- Centres the output arm and chain wheel of an exoskeleton joint, and turns the magnet of its angle sensor.
- Heights z are from the underside of the joint's base plate.
- Bearings 17 × 26 × 5 at z = 0.7 to 5.7 and 17.3 to 22.3.
- Arm: 19 mm bore, z = 6 to 11, held tight. Chain wheel: 19.08 mm bore, z = 11 to 16.7. Both go on from below. Torque passes between them directly, not through this part.
- Magnet: 6 mm across, 2.5 thick, upper face at z = 23.8, on the axis. It must pass up a 13 mm hole toward the sensor.
- Load: up to 950 N on either bearing in a stall; swings through 140 degrees.
- Weight counts, as a child carries it. Dry and indoors.
- 20 a year.

With no torque to carry, this is a locating part: what matters is that bearings, arm and magnet share one axis. It is turned from 7075, with both journals and the arm's seat cut in one chucking.

The journals are 17.004 mm for a light press in the bearings. The seat between them is 19.04 mm, a press fit in the arm and a close slide in the chain wheel. A 20 mm collar, 0.6 mm thick, stops the wheel from below and the upper bearing from above.

A 13.5 mm bore takes out weight and leaves 1.75 mm under the journals. At the bearing's edge the bending is 950 × 2.5 / 290 = 8 MPa, so the wall is ample. The bore ends at z = 20; above it a closed end carries a 9 mm nose with a 6.05 mm pocket, in which the magnet is bonded.

The part in CadQuery (millimetres):

```python
"""Output shaft."""

import cadquery as cq

LEAD_IN = 0.3
UNDER_BOSS_Z = 17.3
CHAIN_Z = 15.5
TOOTH_T = 2.4
TOOTH_Z = (CHAIN_Z - TOOTH_T / 2, CHAIN_Z + TOOTH_T / 2)
BIG_BEARING = (17, 26, 5)
BASE_SEAT_Z = 0.7
PRESS = 0.04
JOURNAL_PRESS = 0.004
BIG_JOURNAL = BIG_BEARING[0] + JOURNAL_PRESS
ARM_SEAT_D = 19
SHAFT_BORE, SHAFT_BORE_TOP, SHAFT_COLLAR_D, SHAFT_NOSE_D = 13.5, 20, 20, 9
MAGNET_D, MAGNET_T, MAGNET_PLAY, SHAFT_TOP = 6, 2.5, 0.05, 23.8


def half_section(corners):
    """The outline of a turned piece, from (diameter, z) corners."""
    return cq.Workplane("XZ").polyline([(d / 2, z) for d, z in corners]).close()


def shaft_corners(z0, steps):
    """Corners of a stepped shaft, from (diameter, up to z) steps; its ends have a lead-in."""
    corners, z = [], z0
    for d, top in steps:
        corners += [(d, z), (d, top)]
        z = top
    first, last = steps[0][0], steps[-1][0]
    return [(0, z0), (first - 2 * LEAD_IN, z0), (first, z0 + LEAD_IN), *corners[1:-1], (last, z - LEAD_IN), (last - 2 * LEAD_IN, z), (0, z)]


JOURNAL_TOP = UNDER_BOSS_Z + BIG_BEARING[2]
OUTPUT_SHAFT = (BASE_SEAT_Z, [(BIG_JOURNAL, BASE_SEAT_Z + BIG_BEARING[2]), (ARM_SEAT_D + PRESS, TOOTH_Z[1]), (SHAFT_COLLAR_D, UNDER_BOSS_Z), (BIG_JOURNAL, JOURNAL_TOP)])


def make_output_shaft():
    bore = cq.Workplane("XY").circle(SHAFT_BORE / 2).extrude(SHAFT_BORE_TOP)
    return (
        half_section(shaft_corners(*OUTPUT_SHAFT))
        .revolve(360, (0, 0), (0, 1))
        .faces(">Z").workplane(origin=(0, 0, 0))
        .circle(SHAFT_NOSE_D / 2).extrude(SHAFT_TOP - JOURNAL_TOP)
        .cut(bore)
        .faces(">Z").workplane(origin=(0, 0, 0))
        .hole(MAGNET_D + MAGNET_PLAY, MAGNET_T)
    )


result = make_output_shaft()
```
